Each machine cabinet has three rear doorways of 620 × 944, so 36 of these doors are needed a year; they keep out dust and splashes, let warm air out, and swing back by hand through as much as 202°. From the doorway's centre, seen from behind, the hinge axis is 338 to the left and 14 out from the panel, latches with M22 bodies flattened to 20 sit 282 to the right and 340 up and down, and an interlock magnet hangs on an M4 screw 250 to the right and 448 up. A frame of tube, 20 wide and 10 deep on centre lines of 632 × 956, lies against the door's inside and carries foam 6 thick that should be pressed to 4. An air filter snaps into a cut-out 224 square in 1.5 mm sheet, 330 above the centre.

Foam and tube set the depth: 4 + 10 puts the door's inside 14 from the panel. Around that I fold a shallow tray, 660 × 984, whose edges turn back to 1.5 from the panel. They stiffen the sheet and hide tube and foam. Inside them the tray is 657 wide, and the tube frame's 652 fits with 2.5 to spare on each side.

The sheet is 304, 1.5 thick as the filter's clips need, laser-cut, bent and brushed after welding. The face weighs (0.66 × 0.984 − 0.224²) × 1.5 × 7.9 = 7.1 kg, light enough to swing by hand.

The latch holes are 22.5 across with flats 20.3 apart, so the bodies can't turn when a key is used. A 4.5 mm hole takes the magnet's screw. The corners are notched by 3, which keeps neighbouring bends apart.

All three doorways take the same door, filter included, so one cutting and bending program serves all 36.

CAD program (OpenSCAD, mm):

```openscad
// Door.

$fn = 96;

THIN = 1.5;
OPENING_W = 620;
OPENING_H = 944;
DOOR_LAP = 20;
DOOR_GAP = 14;
DOOR_EDGE = 1.5;
DOOR_W = OPENING_W + 2 * DOOR_LAP;
DOOR_H = OPENING_H + 2 * DOOR_LAP;
HINGE_Y = [-340, 340];
LATCH_X = OPENING_W / 2 - 28;
LATCH_FLATS = 20;
LATCHES_AT = [for (y = HINGE_Y) [LATCH_X, y]];  // a latch faces each hinge
GRILLE_AT = [0, 330];  // the warm air leaves through the doors
INTERLOCK_AT = [250, 448];
DEVICE_HOLE = 22.5;
FAN_CUT = 224;
SOCKET_PLAY = 0.3;
CLEAR_M4 = 4.5;

face = DOOR_GAP + THIN;
edge = DOOR_EDGE;
width = DOOR_W / 2;
height = DOOR_H / 2;
eps = 0.1;

// A block from low to top, with its two upper corners rounded.
module round_top(half, low, top, radius) {
    hull() {
        for (x = [radius - half, half - radius])
            translate([x, top - radius]) circle(radius);
        translate([-half, low]) square([2 * half, top - radius - low]);
    }
}

// The section of a bent sheet with a flange on each side; inside radius one thickness.
module folded(half) {
    difference() {
        round_top(half, edge, face, 2 * THIN);
        round_top(half - THIN, edge - eps, face - THIN, THIN);
    }
}

module latch_section(diameter, flats) {
    intersection() {
        circle(d = diameter);
        square(flats, center = true);
    }
}

// Cuts a section through the face of the door.
module face_cut(at) {
    translate([at[0], at[1], DOOR_GAP - eps])
        linear_extrude(THIN + 2 * eps) children();
}

difference() {
    union() {
        rotate([90, 0, 0])
            linear_extrude(2 * (height - 2 * THIN), center = true) folded(width);
        rotate([90, 0, 90])
            linear_extrude(2 * (width - 2 * THIN), center = true) folded(height);
    }
    for (at = LATCHES_AT)
        face_cut(at) latch_section(DEVICE_HOLE, LATCH_FLATS + SOCKET_PLAY);
    face_cut(GRILLE_AT) square(FAN_CUT, center = true);
    face_cut(INTERLOCK_AT) circle(d = CLEAR_M4);
}
```
